A toothed belt, 505 mm long and 9 wide, drives the robot's elbow from the shoulder. A 6001 bearing (12 x 28 x 8) presses on its back to tension it. Your part carries that bearing and sets the tension.

It stands on the lower link's floor. With the shoulder's axis as origin and the elbow at (0, -182), the floor has an M3 screw hole at (14.5, -125), countersunk below. The bearing's nominal centre is (14.5, -122), and the belt's middle runs 12.4 above the floor. From nominal, the belt's path should shorten by at least 1.2 mm and lengthen by 1.5; moving the bearing 3 mm sideways does that. The belt turns by up to 34 degrees at the bearing and pulls with up to 489 N.

Fitters adjust it from above with the lid off; the lid's underside is 30 above the floor. Twenty a year, cleanroom.

Tensioning here needs 3 mm of sideways travel and one screw, so the post is an eccentric. Its M3 thread lies 3 off the bearing's axis. Turned a quarter either way, it moves the bearing 3 in or out. A slot 1.8 wide across the top takes a screwdriver.

It is turned from 303 stainless bar; the eccentric thread and the slot are made on the mill. The bearing's seat is 12.005, a light press fit. It starts at 8.4, which puts the bearing's middle at 12.4, level with the belt's. The step under it is 16 across and touches only the inner ring.

The belt pushes with up to 2 x 489 x sin 17°, or 286 N, at 12.4 above the floor: 3.5 N m. With the bearing fully in, the 18 mm foot reaches 6 past the screw in that direction, so about 590 N in the screw keeps it from tipping. An M3 holds that easily.

The part in FreeCAD (millimetres):

```python
"""Elbow idler post. An eccentric: turned about its screw, it presses its bearing into the belt's back.
The origin is on the link's floor, on the bearing's axis."""

import FreeCAD as App
import Part
from FreeCAD import Vector

PITCH = {2: 0.4, 2.5: 0.45, 3: 0.5, 4: 0.7, 5: 0.8, 6: 1, 8: 1.25, 10: 1.5, 12: 1.75}
BEARINGS = {"608": (8, 22, 7), "688": (8, 16, 5), "6001": (12, 28, 8), "7007": (35, 62, 14), "71802": (15, 24, 5), "71804": (20, 32, 7)}
ABUTMENTS = {"608": (12, 19), "6001": (16, 24), "7007": (42, 56)}  # shoulders that touch only the inner, and only the outer ring
IDLER_BEARING = {"Elbow": "6001", "Wrist": "688"}
IDLER_THROW = {"Elbow": -3, "Wrist": 5}  # lets out 1.3 of the lower belt and 2 of the upper, or takes up 1.7 and 2.5
IDLER_FOOT, IDLER_SLOT = 18, (1.8, 1.5)
IDLER_SEAT = {"Elbow": (ABUTMENTS["6001"][0], 8.4), "Wrist": (10, 10.5)}  # diameter and height


def tapped(point, m, mouth, end):
    """A blind thread from mouth up to end, drilled two pitches deeper."""
    core = m - PITCH[m]
    hole = stepped(mouth, (m, end), (core, end + 2 * PITCH[m]))
    return hole.translated(Vector(*point, 0))


def stepped(start, *steps):
    """A shaft or bore along z from start; each step is (diameter, where it ends)."""
    cylinders = []
    for d, end in steps:
        cylinders.append(Part.makeCylinder(d / 2, end - start, Vector(0, 0, start)))
        start = end
    return cylinders[0].multiFuse(cylinders[1:]).removeSplitter()


def lead_ins(piece, z, size):
    """Chamfers the round edges at height z."""
    edges = [e for e in piece.Edges if isinstance(e.Curve, Part.Circle) and abs(e.CenterOfMass.z - z) < 0.002]
    return piece.makeChamfer(size, edges)


joint = "Elbow"

(bore, _, width), (seat_d, seat) = BEARINGS[IDLER_BEARING[joint]], IDLER_SEAT[joint]
(w, depth), top = IDLER_SLOT, seat + width + IDLER_SLOT[1]

piece = stepped(0, (IDLER_FOOT, seat - 2), (seat_d, seat), (bore + 0.005, top))  # k5
piece = lead_ins(piece, top, size=0.3)
slot = Part.makeBox(IDLER_FOOT, w, depth + 1, Vector(-IDLER_FOOT / 2, -w / 2, top - depth))
piece = piece.cut(slot)  # a screwdriver turns it from above
piece = piece.cut(tapped((0, IDLER_THROW[joint]), 3, 0, 8))

result = piece.removeSplitter()
Part.show(result)
```
